A 70 mm pivot pin must neither turn nor slide out of its support plate, yet a fitter has to be able to free it with hand tools.

Positions are from the pin's axis, on the support's outer face:
- Below the axis the pin has a cross slot, 10.8 mm wide, starting at the support's face. The slot's floor is a flat 25 mm from the axis.
- The support is 25 mm thick and reaches 120 mm below the axis. It can be tapped where you like, except in the 100 mm eye welded into it round the pin.
- Greased bushes tug at the pin as it works. Allow 10 kN endways and 200 N m of turning.
- The pin sits under a cart deck, in dust.
- Quantity: 40 a year.

One flat plate can do both jobs: its faces stop the pin from sliding, and its top edge against the flat stops it from turning. I cut it from 10 mm S235, which enters the 10.8 slot with 0.8 of play. It is 130 x 44, with its upper edge 25 below the pin's axis.

The flat is 49 long, so 200 N m presses on one end of it with about 200 / 0.0245 = 8 kN. Two M10 bolts 90 apart straddle that contact and carry it easily. They lie 50 below the axis, which puts their threads 12 mm clear of the welded eye.

The holes are 11 mm, so the plate can be pushed up against the flat before tightening. The pin tugs both ways, which can work plain bolts loose, so set them with medium-strength thread locker; a hand spanner still undoes them. Two bolts out and it drops away, freeing the pin. It is tumbled to take off sharp edges, then zinc plated.

The model, in build123d:

```python
"""Keeper plate."""

from build123d import *

SIDES = (1, -1)  # right, left
CLEAR = {3: 3.4, 4: 4.5, 5: 5.5, 6: 6.6, 8: 9, 10: 11, 12: 13.5, 16: 17.5, 20: 22}  # ISO 273 medium
KEEPER_SIZE = (130, 44)
KEEPER_T = 10
KEEPER_FLAT = 25
KEEPER_BOLTS = 90
KEEPER_DROP = 50
Z = Vector(0, 0, 1)


def block(length, width, z0, z1, r=0.0, x=0.0, y=0.0, mode=Mode.ADD):
    with BuildSketch(Plane.XY.offset(z0)) as outline:
        with Locations((x, y)):
            RectangleRounded(length, width, r) if r else Rectangle(length, width)
    extrude(outline.sketch, z1 - z0, dir=Z, mode=mode)


with BuildPart() as keeper:
    block(*KEEPER_SIZE, 0, KEEPER_T, 4, y=-KEEPER_FLAT - KEEPER_SIZE[1] / 2)
    with Locations(*[(s * KEEPER_BOLTS / 2, -KEEPER_DROP) for s in SIDES]):
        Hole(CLEAR[10] / 2)

result = keeper.part
```
